Inside a robot's chest, a level plate ties four upright plates into a box and carries a contactor. All edge screws are M5 and lie on one level, the datum. The back plate takes two, 84 mm either side of the middle; the front plate, 110 mm ahead of it, takes the same. The side plates stand 121 mm from the middle, with screws 28 and 90 mm ahead of the back plate. Each side plate holds an arm drive that puts in up to 229 N m about an axis 57 mm above the datum and 62 mm ahead of the back plate. The drives' 110 mm flanges reach inward to 97 mm from the middle. The contactor's two M4 screws are 27 mm either side, 80 mm ahead. A battery ends 7 mm below the datum, and three cables rise from it, 20 to 34 mm ahead and within 20 mm of the middle. 50 a year.

The edge threads set the thickness: 10 mm leaves 2.5 mm of metal above and below an M5. They are tapped 11 mm deep. If the deck alone held an arm's 229 N m, its two side screws, 62 mm apart, would see 3.7 kN each. 6061 is enough for that, and the plate is milled flat from stock.

The arm drives' flanges come down to 2 mm above the datum, which is 3 mm into the plate. A recess on each side leaves 1 mm under them and 6 mm of plate. It lies between the side screws, so no thread is cut.

A window of 64 × 36 mm behind the contactor lets the battery's cables through. Two more, 54 × 70 mm, save about 100 g each and leave a frame that runs straight from screw to screw.

CAD program (FreeCAD, mm):

```python
"""Deck plate. The datum, the edge screws' level, lies at z = 1361, and the back plate's face at y = 58. Ahead is toward -y."""

import math
import FreeCAD as App
import Part
from FreeCAD import Vector

WAIST_ROLL_Y = 58
SHOULDER = (230, -4, 1418)
SHOULDER_PITCH_X = 135
PITCH = {2: 0.4, 2.5: 0.45, 3: 0.5, 4: 0.7, 5: 0.8, 6: 1, 8: 1.25, 10: 1.5, 12: 1.75, 14: 2}


def both(half):
    """An outline or pattern that is symmetric about its second axis, from its right half."""
    return [*half, *((-p[0], *p[1:]) for p in reversed(half) if p[0])]


def box(u0, u1, v0, v1, start, end, radius=0):
    """A block between two heights, with its upright edges rounded."""
    corner = Vector(min(u0, u1), min(v0, v1), min(start, end))
    solid = Part.makeBox(abs(u1 - u0), abs(v1 - v0), abs(end - start), corner)
    if radius:
        upright = [e for e in solid.Edges if e.BoundBox.ZLength > abs(end - start) / 2]
        solid = solid.makeFillet(radius, upright)
    return solid


def tapped(mouth, way, length, d):
    """A blind thread, with the tap drill's run-out and point beyond it."""
    core = (d - PITCH[d]) / 2
    end = length + 2 * PITCH[d]
    profile = [(0, 0), (d / 2, 0), (d / 2, length), (core, length), (core, end), (0, end + core * math.tan(math.radians(20))), (0, 0)]
    face = Part.Face(Part.makePolygon([Vector(r, 0, h) for r, h in profile]))
    solid = face.revolve(Vector(0, 0, 0), Vector(0, 0, 1), 360)
    placement = App.Placement(mouth, App.Rotation(Vector(0, 0, 1), way))
    return solid.transformed(placement.toMatrix())


FLANGE_Z = -14
R25_FLANGE = 110  # of housing and output bearing
SPINE_Y = (WAIST_ROLL_Y, WAIST_ROLL_Y + 10)
SIDE_X = (SHOULDER_PITCH_X + FLANGE_Z, SHOULDER_PITCH_X - 2)
DECK_Z, DECK_FRONT = (1356, 1366), -52
DECK_SIDE_SCREWS = [(y, sum(DECK_Z) / 2) for y in (-32, 30)]
DECK_EDGE_SCREWS = both([(84, sum(DECK_Z) / 2)])
CONTACTOR_SCREWS = both([(27, -22)])

low, high = DECK_Z
half, back = SIDE_X[0], SPINE_Y[0]

outline = both([(100, DECK_FRONT), (half, -40), (half, back)])
points = [Vector(x, y, low) for x, y in outline]
plate = Part.Face(Part.makePolygon(points + points[:1])).extrude(Vector(0, 0, high - low))
front_corners = [
    e for e in plate.Edges
    if abs(abs(e.CenterOfMass.x) - 100) < 1e-3 and abs(e.CenterOfMass.y - DECK_FRONT) < 1e-3
]
plate = plate.makeFillet(10, front_corners)

cuts = []
for side in (1, -1):
    cuts.append(box(side * 46, side * 100, -32, 38, low, high, 8))
    cuts.append(box(side * 90, side * (half + 10), SHOULDER[1] - 21, SHOULDER[1] + 21, high, SHOULDER[2] - R25_FLANGE / 2 - 1))  # for the shoulder drive's flange
    for y, z in DECK_SIDE_SCREWS:
        cuts.append(tapped(Vector(side * half, y, z), Vector(-side, 0, 0), 11, 5))
cuts.append(box(-32, 32, 8, 44, low, high, 8))
for x, y in CONTACTOR_SCREWS:
    cuts.append(Part.makeCylinder(4 / 2, high - low, Vector(x, y, low)))
for x, z in DECK_EDGE_SCREWS:
    cuts.append(tapped(Vector(x, back, z), Vector(0, -1, 0), 11, 5))
    cuts.append(tapped(Vector(x, DECK_FRONT, z), Vector(0, 1, 0), 11, 5))

for tool in cuts:
    plate = plate.cut(tool)

result = plate.removeSplitter()
Part.show(result)
```
